- Turns with a camera on top of a mast and carries its tilt hinge. 3,000 a year, indoors.
- Datum: the mast's axis at the plate's underside; x is where the camera looks.
- Below: hub flange, 18 across, with M2 threads at (±6.75, 0).
- The fixed 4.9 rod passes through. A 1.5 pin in it, centred 0.95 above the datum, sticks out 3.8 from the axis, to the rear when the camera looks ahead. Turning must end at 135° each way.
- Above: hinge 55 long, leaves 1 thick, M2 screws at (10.3, ±17) and (10.3, ±24.5). Its pin lies at x 17; its middle leaf swings down past the front.
- A 2.2 mm camera lead needs an anchor at the left, about 14 from the axis.
- Load: 20 N pushed back, 32 above the datum.

The pan stop decides this part. If the plate lies level with the rod's pin, a window in it can do the stopping, with no extra piece. The pin sweeps in it, and a tongue left at the front meets its side at 135° each way. The window's radius is 4.3. A radius of 4 would leave the pin 0.2, but the plate can sit 0.2 off centre, on M2 screws in 2.4 holes, and the hub another 0.05 on the rod. The pin could then catch before it reaches the tongue. At 4.3 the pin has 0.5, and 1.25 of steel is left beside the screw holes. The tongue ends 3 from the axis, so that it clears the rod too; it still overlaps the pin by 0.8, or 0.55 with the plate at its farthest off centre.

A profile like that, 3,000 times a year, is laser work. I use 1.9 mm steel DC01, painted: the pin's middle then falls at half the thickness, and an M2 thread gets nearly five turns, so the hinge needs no nuts.

A round tab of radius 10 covers the hub's flange. A bar 56 wide and 8.5 deep carries the hinge along its whole length. It ends at x 14.5, which is 2.5 behind the hinge's pin, so the middle leaf can swing down in front.

At the left a tail reaches 15.5 from the axis. A slot leaves a 3 mm bar at its end, round which the lead is tied.

The model, in build123d:

```python
"""Platform."""

from math import cos, radians, sin
from build123d import *

SIDES = (-1, 1)  # right, left
M2_CLEAR = 2.4
GRIP = 0.04
ROD_D = 5
FLANGE_CIRCLE = 13.5
HUB_TAPPED = 135
UPPER_HUB_TURN = -45
PAN = 135
STOP_PIN_D = 1.5
STOP_REACH = 3.8
STOP_GAP = 0.5  # beyond the pin's end and round the rod: the plate can sit 0.25 off centre
PLATFORM_W, PLATFORM_T, PLATFORM_FRONT, PLATFORM_BAR, PLATFORM_TAB_R = 56, 1.9, 14.5, 8.5, 10
HINGE_SCREW_X, HINGE_SCREW_YS = 10.3, (17, 24.5)
TAIL_TURN, TAIL_L, TAIL_W, TAIL_BAR, TAIL_SLOT = 100, 15.5, 9, 3, (2, 4)  # the platform's tail, to which the camera lead is tied


def polar(radius, angle):
    return radius * cos(radians(angle)), radius * sin(radians(angle))


PLATFORM_SCREWS = [polar(FLANGE_CIRCLE / 2, UPPER_HUB_TURN - HUB_TAPPED + a) for a in (0, 180)]
HINGE_SCREWS = [(HINGE_SCREW_X, side * y) for side in SIDES for y in HINGE_SCREW_YS]

with BuildPart() as platform:
    with BuildSketch() as plan:
        with Locations((PLATFORM_FRONT - PLATFORM_BAR / 2, 0)):
            RectangleRounded(PLATFORM_BAR, PLATFORM_W, 1.5)
        Circle(PLATFORM_TAB_R)  # tab over the hub
        Rectangle(PLATFORM_TAB_R, 2 * PLATFORM_TAB_R, align=(Align.MIN, Align.CENTER))
        fillet([plan.vertices().sort_by_distance((PLATFORM_FRONT - PLATFORM_BAR, side * PLATFORM_TAB_R))[0] for side in SIDES], 3)
        with Locations(Rot(0, 0, TAIL_TURN)):
            RectangleRounded(TAIL_L, TAIL_W, 2, align=(Align.MIN, Align.CENTER))
            with Locations((TAIL_L - TAIL_BAR - TAIL_SLOT[0] / 2, 0)):
                RectangleRounded(*TAIL_SLOT, 0.5, mode=Mode.SUBTRACT)
        with BuildSketch(mode=Mode.SUBTRACT):  # the pin's window; the tongue that is left in it ends the pan
            Circle(STOP_REACH + STOP_GAP)
            flank = 180 - PAN
            with Locations(((STOP_PIN_D + GRIP) / 2 / sin(radians(flank)), 0)):
                Polygon((0, 0), polar(ROD_D, -flank), (ROD_D, 0), polar(ROD_D, flank), align=None, mode=Mode.SUBTRACT)
            Circle(ROD_D / 2 + STOP_GAP)
    extrude(amount=PLATFORM_T)
    with Locations(*PLATFORM_SCREWS):
        Hole(M2_CLEAR / 2)
    with Locations(*HINGE_SCREWS):
        Hole(1)  # M2

result = platform.part
```
